Design the rolling forearm of a robot that serves drinks. Distances are from the elbow axis, along the forearm.

It turns ±200° in two taper roller bearings: 45 × 68 × 15 from 164, and 55 × 80 × 17 from 287. A lip seal for a 65 shaft sits at 305 to 313, and the fixed neck ends at 314. A gear wheel is centred on the rear end and butts against it at 160, with six M5 screws on a 35 circle.

At 480 the wrist is joined. It has holes for M6 screws at ±20 across and ±42 up, and a 5 mm dowel 47 up. A bearing plate with an 80 pilot, 6 deep, fits the same end. A 15 mm drive shaft spins through the middle.

Design load: 780 N across, at 770. The gear brings 80 N m. Splashes are normal. 1,500 a year.

Bearings and a seal lip run directly on this part, and its front half should be hollow to save weight. Ductile iron does both: it can be ground to bearing fits, resists wear under the lip, and casts round a core. Aluminium would need a steel sleeve under the seal.

The stem steps up from 45 through 55 to 65 mm, so the front bearing passes freely over the smaller seat behind it. A 24 mm bore clears the drive shaft. At the front bearing the load gives 780 × 475 = 370 N m, and about 25 MPa in the stem.

Beyond the neck the tube grows to 100 mm outside with a 6 mm wall. It flares to 110 mm at the wrist, where the ring has to hold M6 threads 15 mm deep outside the 80 mm pilot.

It is cast lying, round one core. Both ends are turned, the holes drilled, tapped and reamed, and bearing seats and seal track ground. The outside is painted.

The part in FreeCAD (millimetres):

```python
"""Forearm. It lies along z, which counts from the elbow axis toward the wrist; x is across and y is up."""

import FreeCAD as App
import Part
from FreeCAD import Vector
from math import cos, radians, sin, tan

FOREARM = 600
MAIN_FIT = 0.025
ZERO_MARK = (2, 0.6)  # diameter, depth: one on each side of a joint, in line at 0
PITCH = {5: 0.8, 6: 1}
DRILL_POINT = 140
BEARINGS = {"32911": (55, 80, 17), "32909": (45, 68, 15)}
SEALS = {65: (65, 85, 8)}
GEAR_4_JOINT = 164
NECK_END = 314
TUBE = 100
WRIST_JOINT, WRIST_R, FLARE = -120, 55, (436, 452)
FOREARM_BORE, FOREARM_MOUTH, FOREARM_WALL = 24, 80, 6
ROLL_BOLTS = (5, 35, 6)
WRIST_SCREWS = [(y, z) for y in (-20, 20) for z in (-42, 42)]


def polar(r, angle):
    return r * cos(radians(angle)), r * sin(radians(angle))


def ring(circle, count):
    return [polar(circle / 2, 360 * k / count) for k in range(count)]


def sign(value):
    return 1 if value > 0 else -1


def facing(axis, at, height, way=1):
    """A place at a height along "X" (at counts y, z) or "Z" (x, y), with z along the axis or against it."""
    if axis == "X":
        spot, along = Vector(height, *at), Vector(1, 0, 0)
    else:
        spot, along = Vector(*at, height), Vector(0, 0, 1)
    return App.Placement(spot, App.Rotation(Vector(0, 0, 1), along * way))


def chamfered(profile):
    """The corners of a turned profile given as (d, z) or (d, z, chamfer)."""
    points, out = [Vector(p[0] / 2, 0, p[1]) for p in profile], []
    for k, (given, point) in enumerate(zip(profile, points)):
        neighbours = points[k - 1], points[(k + 1) % len(points)]
        out += [point + (n - point).normalize() * given[2] for n in neighbours] if len(given) > 2 else [point]
    return out


def turned(profile):
    points = chamfered(profile)
    half_section = Part.Face(Part.makePolygon(points + points[:1]))
    return half_section.revolve(Vector(0, 0, 0), Vector(0, 0, 1), 360)


def holes(axis, at, d, top, floor, kind="drill"):
    """Cutters for holes from the height top to the height floor: "drill", "tap" or "ream"."""
    depth = abs(top - floor)
    # The drill's diameter and the depth of its full diameter.
    drill, deep = d, depth
    if kind == "tap":
        drill, deep = round(d - PITCH[d] + 0.01, 1), depth + 2.5 * PITCH[d]
    elif kind == "ream":
        drill, deep = d - 0.2, depth + 1
    pilot = [(drill, -depth), (drill, -deep)] if drill < d else []
    point = drill / 2 / tan(radians(DRILL_POINT / 2))
    shape = turned([(0, 0), (d, 0), (d, -depth), *pilot, (0, -deep - point)])
    return [shape.transformed(facing(axis, p, top, sign(top - floor)).toMatrix()) for p in at]


def zero_mark(axis, at, height):
    """It is drilled toward the middle of its link."""
    return holes(axis, [at], ZERO_MARK[0], height, height - sign(height) * ZERO_MARK[1])


FRONT_BEARING = NECK_END - 2 - SEALS[65][2] - BEARINGS["32911"][2]
FOREARM_START, FOREARM_END = GEAR_4_JOINT - 4, FOREARM + WRIST_JOINT
FOREARM_CUTS = {"wheel screws": holes("Z", ring(*ROLL_BOLTS[1:]), 5, FOREARM_START, FOREARM_START + 12, "tap"),
                "wrist screws": holes("Z", WRIST_SCREWS, 6, FOREARM_END, FOREARM_END - 15, "tap"),
                "wrist dowel": holes("Z", [(0, 47)], 5, FOREARM_END, FOREARM_END - 9, "ream"),
                "zero mark": zero_mark("X", (0, NECK_END + 7), -TUBE / 2)}


def forearm_stem():
    """From the rear end: the rear bearing's seat, the front one's, and the seal's track."""
    rear, front, track = BEARINGS["32909"][0] + MAIN_FIT, BEARINGS["32911"][0] + MAIN_FIT, SEALS[65][0]
    seated, shoulder = GEAR_4_JOINT + BEARINGS["32909"][2] + 3, FRONT_BEARING + BEARINGS["32911"][2]
    return [(rear, FOREARM_START, 0.8), (rear, seated), (front - 2, FRONT_BEARING - 5), (front, FRONT_BEARING - 2), (front, shoulder), (track, shoulder, 0.8), (track, NECK_END + 1)]


def forearm_hollow():
    """The cored inside, from its mouth back."""
    inside = TUBE - 2 * FOREARM_WALL
    return [(FOREARM_MOUTH - 6, FOREARM_END - 22), (inside, FLARE[0]), (inside, NECK_END + 20), (inside - 14, NECK_END + 13), (FOREARM_BORE, NECK_END + 13)]


def forearm_mouth():
    return [(FOREARM_MOUTH, FOREARM_END, 0.5), (FOREARM_MOUTH, FOREARM_END - 6), (FOREARM_MOUTH - 6, FOREARM_END - 6)]


def forearm_profile():
    return [(FOREARM_BORE, FOREARM_START), *forearm_stem(), (TUBE, NECK_END + 1), (TUBE, FLARE[0]), (2 * WRIST_R, FLARE[1]), (2 * WRIST_R, FOREARM_END), *forearm_mouth(), *forearm_hollow()]


tube = turned(forearm_profile())
for cutters in FOREARM_CUTS.values():
    tube = tube.cut(cutters)

result = tube
Part.show(result)
```
